Needed is the fixed iron of a small two-pole series motor, fed with rectified, chopped current from 110 V, 50/60 Hz. It surrounds, on one axis, a rotor 24 mm in diameter and 25 mm long, whose bearings sit in a plastic housing, the rear one in rubber, and it carries two coils of 300 turns of 0.28 mm wire, laid round opposite poles by a winding needle. The housing has a 48.2 mm bore, is split through the axis and must keep the core from turning under 0.12 N m when the rotor jams, while leads 1.4 mm thick pass between core and wall at the seam; 5,000 motors a year, for dusty indoor benches.

Chopped current makes the field pulse, so solid iron would heat up from eddy currents. The core is stamped from 0.5 mm electrical steel, and fifty interlocked sheets give the rotor's length of 25 mm.

The bore is 24.8 mm. Its gap of 0.4 mm all round lets the rotor sit slightly off centre in its plastic and rubber seats without touching.

Two poles, 13 mm wide, end in shoes 1.5 mm thick that spread the field round the rotor. The shoes stop 13 mm apart on each side, 12.4 mm once they are lined, and through those openings the needle reaches the windows behind them. Between shoe and yoke there are up to 4.3 mm, of which the lining leaves 3.7 mm for the coils. The yoke is 3.8 mm wide.

Bare iron won't do under the coils, as its stamped edges can cut the wire's enamel and short them. Before winding, the windows with the shoes' tips, the ends of poles and shoes, and those of the yoke where the coils cross it behind the poles, are lined with 0.3 mm of epoxy powder, baked on. The bore stays bare, since a lining would leave only 0.1 mm of the gap. So do the outside and, beyond a circle of 38 mm, the ends, where the housing's ribs hold the core. That leaves about 39 mm² on each side of a pole, and 300 turns, 0.31 mm thick with their enamel, take 300 x 0.31² = 29 mm². The coils' designer is asked to draw them 0.3 mm clear of the iron, to make room for the lining.

Outside, the core is 44 mm round, which leaves 2.1 mm to the wall for the 1.4 mm leads. Two flats, 38 mm apart and 22 mm wide, lie behind the poles and key it in the housing. A jam loads their edges with about 120 N mm / 22 mm = 5.5 N.

CAD program (CadQuery, mm):

```python
"""Stator core."""

import cadquery as cq

CORE_L = 25
ROTOR_R = 12
AIR_GAP = 0.4
STATOR_R = 22
STATOR_FLAT = 19
YOKE = 3.8
POLE_W = 13
SHOE_T = 1.5
SHOE_Z = 6.5


def make_stator_core():
    bore = ROTOR_R + AIR_GAP
    section = cq.Workplane("YZ")

    # two windows for the coils, between the poles; their epoxy lining of 0.3 is a coating and isn't drawn
    windows = (
        section.circle(STATOR_R - YOKE).extrude(CORE_L)
        .intersect(section.rect(2 * STATOR_R, 2 * (STATOR_FLAT - YOKE)).extrude(CORE_L))
        .cut(section.rect(POLE_W, 2 * STATOR_R).extrude(CORE_L))
        .cut(section.circle(bore + SHOE_T).extrude(CORE_L))
    )

    return (
        section.circle(STATOR_R).extrude(CORE_L)
        .intersect(section.rect(2 * STATOR_R + 1, 2 * STATOR_FLAT).extrude(CORE_L))
        .cut(windows)
        .cut(section.rect(2 * (bore + SHOE_T + 1), 2 * SHOE_Z).extrude(CORE_L))
        .cut(section.circle(bore).extrude(CORE_L))
    )


result = make_stator_core()
```
